- A dummy filler cover for the roof of a toy excavator's side locker. It should read as a separate black fitting on the yellow body.
- Seat: a flat ABS roof, 1.8 mm thick, with two 2.9 mm holes 10 mm apart.
- Room: from the line through the holes, 9.5 mm to the roof's bevelled outer edge and 12 mm to the step on the other side.
- Cemented from above, with nothing showing.
- No load but fingers and falls. No sharp edges.
- 60,000 a year.

A raised black block with sloping sides reads as a filler from across a room. Its foot is 19 × 16 mm, so 8 mm lie on each side of the holes' line and the bevel stays free. The sides lean in by 14°, and the top carries a 0.6 mm plate with three grooves.

I mould it in black ABS, which takes the same cement as the roof and needs no paint. A solid block 5 mm high would sink on its show face, so it is hollow from below with walls of about 1.4 mm.

Two 2.6 mm pegs grow from the inside of the top and reach 2.4 mm below the foot, through the 1.8 mm roof. Their 0.3 mm of play lets both enter freely, and the cement fills it. Everything draws straight up and down, so the mould needs no slide.

The model, in build123d:

```python
"""Filler."""

import math
from build123d import *

DRAFT = 1.0
PEG = 2.6
TRIM_PEGS = 10


def face_of(arcs):
    """A face from arcs (start, middle, end) in order, joined by straight lines; a sharp corner is an arc of no length."""
    edges = []
    for (a, m, b), (c, _, _) in zip(arcs, arcs[1:] + arcs[:1]):
        if (b - a).length > 1e-6:
            edges.append(Edge.make_three_point_arc(a, m, b))
        if (c - b).length > 1e-6:
            edges.append(Edge.make_line(b, c))
    return Face(Wire(edges))


def outline(corners, inset=0):
    """A polygon of corners (x, y) or (x, y, radius), moved inward by inset."""
    if sum(a[0] * b[1] - a[1] * b[0] for a, b in zip(corners, corners[1:] + corners[:1])) < 0:
        corners = corners[::-1]
    arcs = []
    for before, here, after in zip(corners[-1:] + corners, corners, corners[1:] + corners[:1]):
        p = Vector(*here[:2])
        u, v = (p - Vector(*before[:2])).normalized(), (Vector(*after[:2]) - p).normalized()
        turn = math.atan2(u.cross(v).Z, u.dot(v))
        inward = Vector(-u.Y - v.Y, u.X + v.X).normalized()
        p += inward * (inset / math.cos(turn / 2))
        r = max(here[2] - math.copysign(1, turn) * inset, 0) if len(here) > 2 and here[2] else 0
        run = r * math.tan(abs(turn) / 2)
        arcs.append((p - u * run, p + inward * math.copysign(r / math.cos(turn / 2) - r, turn), p + v * run))
    return face_of(arcs)


def rect(xs, ys, r=0):
    return outline([(xs[0], ys[0], r), (xs[1], ys[0], r), (xs[1], ys[1], r), (xs[0], ys[1], r)])


def tile(at, long, wide, r=0):
    return rect((at[0] - long / 2, at[0] + long / 2), (at[1] - wide / 2, at[1] + wide / 2), r)


def both(half):
    return -half, half


def prism(sketch, z0, z1, draft=DRAFT, on=Plane.XY):
    """The sketch, at height z0 over a plane, extruded to z1 and narrowing by the draft."""
    if z1 < z0:
        return prism(sketch, -z0, -z1, draft).mirror(Plane.XY).moved(on.location)
    if sketch.normal_at().Z < 0:
        sketch = -sketch
    solid = Solid.extrude_taper(sketch, (0, 0, z1 - z0), draft) if draft and z1 - z0 > 2.5 or draft > 3 else Solid.extrude(sketch, (0, 0, z1 - z0))
    return solid.moved(on.location * Pos(0, 0, z0))


def pad(sketches, z0, z1, draft=DRAFT, on=Plane.XY, mode=Mode.ADD):
    add([prism(s, z0, z1, draft, on) for s in (sketches if isinstance(sketches, list) else [sketches])], mode=mode)


def pocket(sketches, z0, z1, draft=DRAFT, on=Plane.XY):
    pad(sketches, z0, z1, draft, on, Mode.SUBTRACT)


def turned(profile, at=(0, 0), on=Plane.XY):
    """A profile of corners (r, z) revolved about an upright axis."""
    return Solid.revolve(outline(profile).moved(Plane.XZ.location), 360, Axis.Z).moved(on.location * Pos(at[0], at[1], 0))


def peg(spots, d, z0, z1, on=Plane.XY):
    """Straight pegs with a lead-in at the free end z1."""
    lead = math.copysign(0.3, z1 - z0)
    add([turned([(0, z0), (d / 2, z0), (d / 2, z1 - lead), (d / 2 - 0.3, z1), (0, z1)], at, on) for at in spots])


def trim_pegs(at):
    return [(at[0], at[1] + s) for s in both(TRIM_PEGS / 2)]


def trim_block(long, wide, high, draft):
    """A hollow black fitting on two pegs."""
    pad(tile((0, 0), wide, long, 1.5), 0, high, draft)
    pocket(tile((0, 0), wide - 2.8, long - 2.8, 1), 0, high - 1.4, draft)
    peg(trim_pegs((0, 0)), PEG, high - 1.4, -2.4)


with BuildPart() as filler:
    trim_block(19, 16, 5, 14)
    pad(tile((0, 0), 10.5, 13.5, 1), 5, 5.6)
    pocket([tile((2.4 * k, 0), 1, 11.5) for k in (-1, 0, 1)], 5.6, 5.2)

result = filler.part
```
